The lid closes the top of a robot's body, below a raised deck. Datum: the point over the drive axle; x across, y to the rear. The body's top edge is 524 mm wide and runs from y = −368 to 367, with a bowed front and round corners.

It is held by M6 screws at x = ±249, y = −200, 8 and 216, and at x = ±110, y = −346 and 352. Deck posts of 18 mm pass it at x = ±180, y = −270, 15 and 300. A mast's foot, 152 × 94 mm, stands at y = −319; the lid must come off with the mast in place. A 170 g scanner hangs below at y = 62 on a bracket with M4 screws at x = ±53, 16 mm fore and aft of it. Its 43 mm head looks out over the lid, with the beam 14 mm above the lid's seat. 200 a year.

The lid is flat because the beam passes just above it. With 3 mm sheet the beam clears the surface by 11 mm, and button-head screws take 3.3 of that. 5052 aluminium at this size weighs about 3 kg, so one fitter can lift it.

The outline follows the body's top edge. A notch 155 mm wide, open to the front, lets the lid draw back from the mast, with 1.5 mm beside the foot; the tips at its mouth are rounded to 5 mm. The deck posts get 28 mm holes, 5 mm clear all round, so that the lid can be lowered over all six at once.

A 46 mm hole passes the scanner's head. Round it are four 5.4 mm holes for M4 clinch nuts, since 3 mm of aluminium is too thin for threads that are used again. Ten 6.6 mm holes take the M6 screws. Laser cutting makes everything but the clinch nuts' holes, which are drilled to size.

The model, in build123d:

```python
"""Lid."""

import math
from build123d import *

SIDES = (-1, 1)
CLEAR = {3: 3.4, 4: 4.5, 5: 5.5, 6: 6.6, 8: 9}  # clearance holes, ISO 273 medium
CLINCH = {3: (4.2, 6.3, 1.5), 4: (5.4, 7.9, 2), 6: (8.7, 11, 4)}  # self-clinching nuts: shank, body and its height
FAR = 600  # beyond the robot
HALF_W, CORNER_R, BOW_R = 267, 80, 1800
FRONT_Y = -373
REAR_Y = 372  # a flat rear wall
SHOULDER_IN = 5
LID_T, LID_NOTCH_R = 3, 5
LID_X, LID_SIDE_YS, LID_END_X, LID_FRONT_Y, LID_REAR_Y = 249, (-200, 8, 216), 110, -346, 352
LID_SCREWS = [(side * LID_X, y) for side in SIDES for y in LID_SIDE_YS] + [(side * LID_END_X, y) for y in (LID_FRONT_Y, LID_REAR_Y) for side in SIDES]
MAST_Y = -319
COVER_W = 152
COVER_D = 94
SCANNER_Y = -326
RAIL_X = 180
DECK_POST_D = 18
DECK_POST_YS = (-270, 15, 300)
DECK_POSTS = [(side * RAIL_X, y) for side in SIDES for y in DECK_POST_YS]
HAT_SCREW = (53, 16)
REAR_SCANNER_Y, REAR_SCANNER_HOLE = 62, 46


def patch(xs, ys, radius=0, mode=Mode.ADD):
    """A rectangle between two values on each axis of a sketch."""
    size = [abs(b - a) for a, b in (xs, ys)]
    with Locations((sum(xs) / 2, sum(ys) / 2)):
        RectangleRounded(*size, radius, mode=mode) if radius else Rectangle(*size, mode=mode)


def holes(d, at):
    with Locations(*at):
        Circle(d / 2, mode=Mode.SUBTRACT)


def span(size, middle=0):
    return middle - size / 2, middle + size / 2


def grid(across, along, about=(0, 0)):
    """The corners of a rectangle, or the ends of a line."""
    return sorted({(about[0] + i * across / 2, about[1] + j * along / 2) for i in SIDES for j in SIDES})


def plan(inset, z=0, front=FRONT_Y, rear=REAR_Y, half_w=HALF_W, corner=CORNER_R):
    """The body seen from above: a bowed front, straight sides and round corners."""
    side, r, bow, x = half_w - inset, corner - inset, BOW_R - inset, half_w - corner
    angle = math.asin(x / (BOW_R - corner))
    y = front + BOW_R - (BOW_R - corner) * math.cos(angle)
    tx, ty = bow * math.sin(angle), front + BOW_R - bow * math.cos(angle)
    with BuildSketch(Plane.XY.offset(z)) as outline:
        with BuildLine():
            ThreePointArc((-tx, ty), (0, front + inset), (tx, ty))
            RadiusArc((tx, ty), (side, y), -r)
            Line((side, y), (side, rear - corner))
            RadiusArc((side, rear - corner), (x, rear - inset), -r)
            Line((x, rear - inset), (-x, rear - inset))
            RadiusArc((-x, rear - inset), (-side, rear - corner), -r)
            Line((-side, rear - corner), (-side, y))
            RadiusArc((-side, y), (-tx, ty), -r)
        make_face()
    return outline.sketch


MAST_NOTCH = span(COVER_W + 3), (-FAR, MAST_Y + COVER_D / 2 + 1.5)
HAT_SCREWS, REAR_HAT_SCREWS = (grid(2 * HAT_SCREW[0], 2 * HAT_SCREW[1], (0, y)) for y in (SCANNER_Y, REAR_SCANNER_Y))

with BuildPart() as lid:
    with BuildSketch() as outline:
        add(plan(SHOULDER_IN))
        patch(*MAST_NOTCH, mode=Mode.SUBTRACT)
        fillet(outline.vertices().group_by(Axis.Y)[0], LID_NOTCH_R)
        holes(REAR_SCANNER_HOLE, [(0, REAR_SCANNER_Y)])
        holes(CLINCH[4][0], REAR_HAT_SCREWS)
        holes(CLEAR[6], LID_SCREWS)
        holes(DECK_POST_D + 10, DECK_POSTS)
    extrude(amount=LID_T)

result = lid.part
```
